- Seals two electric leads where they pass through the steel wall of an engine-mounted actuator, and holds the end of their protective sleeve.
- Datum: a flat seat, 10 mm across, on the outside of the wall.
- Hole: 6.5 mm, square to the seat, with a 0.5 mm countersink. The wall is 2.5 to 3.5 mm thick there.
- Inside, a coil former begins 4.25 mm below the seat.
- Leads: two, each 1.6 mm across, 3 mm apart, running straight through. They are threaded in before fitting.
- Sleeve: 6 mm outside, comes from outside and ends in this part.
- Pushed in from outside by hand.
- Oil and diesel mist, dust, wall at up to about 150 °C.
- Yearly need: 3,000.

Hot oil and diesel rule out common rubbers, so this is fluoroelastomer, pressed and cured in a shut mould.

The plug is 6.9 mm across in a 6.5 mm hole. That 0.4 mm of squeeze seals the wall, and it also closes the two lead holes, which are moulded at the leads' own 1.6 mm. One hole for both leads would leave an open gap between them. The plug is 4 mm long, so it reaches through the wall and, as moulded, stops 0.25 mm short of the coil former. But rubber keeps its volume: in the hole, the squeeze can lengthen the plug by about 0.4 mm, and it then presses on the former. Shorten it to 3.5 mm before the mould is cut: it still seals the wall, and stays at least 0.3 mm clear when squeezed. A chamfer at its end helps it in, and a short cone under the head fills the countersink.

The head is 9 mm across and 2.5 mm thick, and sits on the flat seat. A 6 mm socket, 2 mm deep, takes the sleeve, which is glued there. The mould parts under the head, so the parting flash stays off the sealing band.

The part in build123d (millimetres):

```python
"""Grommet. z = 0 is the underside of its head. Each lead has a hole of its own, and the sleeve ends in the head."""

import math
from build123d import *

LEAD_IN = 0.5  # chamfer at the plug's end and cone under the head; the head's rounding is twice this
EXIT_D = 6.5
LEAD_D = 1.6
LEAD_PITCH = 3  # between the leads' centres
SLEEVE_D = 6
GROMMET_D, GROMMET_HEAD_L, GROMMET_L, GROMMET_SQUEEZE, SLEEVE_SUNK = 9, 2.5, 4, 0.4, 2  # the squeeze shuts it on the wall and on both leads


def half_section(*points):
    """Half of a turned piece's section, from (diameter, z) corners."""
    return Polygon(*[(d / 2, z) for d, z in points], align=None)


def corners(sketch, *points):
    """The corners of a half section at these (diameter, z)."""
    return [min(sketch.vertices(), key=lambda v: math.hypot(v.X - d / 2, v.Y - z)) for d, z in points]


plug, floor = EXIT_D + GROMMET_SQUEEZE, GROMMET_HEAD_L - SLEEVE_SUNK
with BuildPart() as grommet:
    with BuildSketch(Plane.XZ) as body:
        half_section((0, -GROMMET_L), (plug, -GROMMET_L), (plug, -LEAD_IN), (plug + 2 * LEAD_IN, 0), (GROMMET_D, 0), (GROMMET_D, GROMMET_HEAD_L),
                     (SLEEVE_D, GROMMET_HEAD_L), (SLEEVE_D, floor), (0, floor))
        chamfer(corners(body, (plug, -GROMMET_L)), LEAD_IN)
        fillet(corners(body, (GROMMET_D, GROMMET_HEAD_L)), 2 * LEAD_IN)
    revolve(axis=Axis.Z)
    with GridLocations(LEAD_PITCH, 0, 2, 1):
        Hole(LEAD_D / 2)

result = grommet.part
```
